Part of a fork gripper for battery modules. A plastic slide rail on each side keeps the module from rocking, and this part carries one rail. The left and right ones should be the same.

Datum: the tool's axis; x forward, y sideways from the gripper's middle.

- It lies on two level plate edges, both 15 thick. One runs along y = 54.5, level from x = −130 to 343 and rising beyond, with M8 threads at x = −100, 110 and 320. The other ends at x = −150, short of the rail, and has one M8 thread at (−175, 207.5).
- The slide rail is 470 by 76, centred at (140, 207.5). Its underside is 12 above those edges. Three M8 screws hold it from above, at x = −30, 140 and 310.
- A sled passes 23 above the edges. On each side an M8 screw head under it, at y = 80, passes 15 above them. Nothing may come closer to the middle than y = 40.
- A rocking module presses on the rail with up to 540 N, anywhere along it. It bears on its lower edge, at y = 230.
- Gripper weight counts against the payload. 1000 a year.

The rail's height fixes the thickness: a 12 mm plate brings it exactly where it belongs. The M8 heads on top then end 20 above the plate edges, 3 mm under the sled. The sled's own screw head passes beside them, 3 mm above the plate.

Weight matters, so it is 6061 aluminium, laser-cut, with two windows of 150 by 75. They leave three bars from the inner edge to the rail, the narrowest 48 wide. If that one took all 540 N at the module's edge, 115 mm from its root at the window's rounded corner, it would see about 54 MPa; 6061-T6 yields at about 240.

The plate runs from y = 47 to 222, so it covers the whole inner plate edge and supports the rail under its screws. Four 9 mm holes fasten it. The window corners have 25 mm radii.

The three M8 threads for the rail go right through. Turned over, the same part therefore fits the other side. The threads are cut in a jig after the laser, and a chamfer mill breaks the edges.

The part in FreeCAD (millimetres):

```python
"""Wing. Carries a slide rail, from two plate edges; z = 0 lies on them"""

import math
import FreeCAD as App
import Part
from FreeCAD import Vector

CLEAR = {3: 3.4, 4: 4.5, 5: 5.5, 6: 6.6, 8: 9, 10: 11, 12: 13.5, 14: 15.5, 16: 17.5, 20: 22}  # ISO 273
FRAME_THICK = 15
FORK_TOP = -574
DOUBLER_OUT, RIB_OUT = 215, 62
RIB_IN = RIB_OUT - FRAME_THICK
RAIL_MIDDLE = 140
RAIL_UNDER = -562
Z = Vector(0, 0, 1)


def outline(*corners):
    """A face through corners (x, y, radius)."""
    points, edges, ends = [Vector(c[0], c[1], 0) for c in corners], [], []
    for k, (corner, p) in enumerate(zip(corners, points)):
        a, b = (points[k - 1] - p).normalize(), (points[(k + 1) % len(points)] - p).normalize()
        half = math.acos(a.dot(b)) / 2
        back = corner[2] / math.tan(half)
        middle = p + (a + b).normalize() * (corner[2] * (1 / math.sin(half) - 1))
        ends.append((p + a * back, middle, p + b * back))
    for (start, middle, end), following in zip(ends, ends[1:] + ends[:1]):
        edges.append(Part.Arc(start, middle, end).toShape())
        edges.append(Part.LineSegment(end, following[0]).toShape())
    return Part.Face(Part.Wire(edges))


def oblong(x0, x1, y0, y1, r):
    return outline((x0, y0, r), (x1, y0, r), (x1, y1, r), (x0, y1, r))


def plate(face, thick, holes=(), windows=()):
    """A flat piece on z = 0; holes are (diameter, spots)."""
    cuts = [window.extrude(Z * thick) for window in windows]
    for d, spots in holes:
        cuts += [Part.makeCylinder(d / 2, thick + 2, Vector(x, y, -1)) for x, y in spots]
    return face.extrude(Z * thick).cut(cuts)


RAIL_SCREWS_AT = (-170, 0, 170)
RIB_MIDDLE, DOUBLER_MIDDLE = RIB_OUT - FRAME_THICK / 2, DOUBLER_OUT - FRAME_THICK / 2
WING_SPOTS = [(-100, RIB_MIDDLE), (110, RIB_MIDDLE), (320, RIB_MIDDLE), (-175, DOUBLER_MIDDLE)]
WING_THICK = RAIL_UNDER - FORK_TOP
WING_THREADS = [(RAIL_MIDDLE + u, DOUBLER_MIDDLE) for u in RAIL_SCREWS_AT]

face = outline((-120, RIB_IN, 6), (338, RIB_IN, 6), (338, 222, 6), (-195, 222, 6), (-195, 180, 20))

result = plate(face, WING_THICK, [(CLEAR[8], WING_SPOTS), (8, WING_THREADS)], [oblong(x, x + 150, 90, 165, 25) for x in (-70, 140)])
Part.show(result)
```
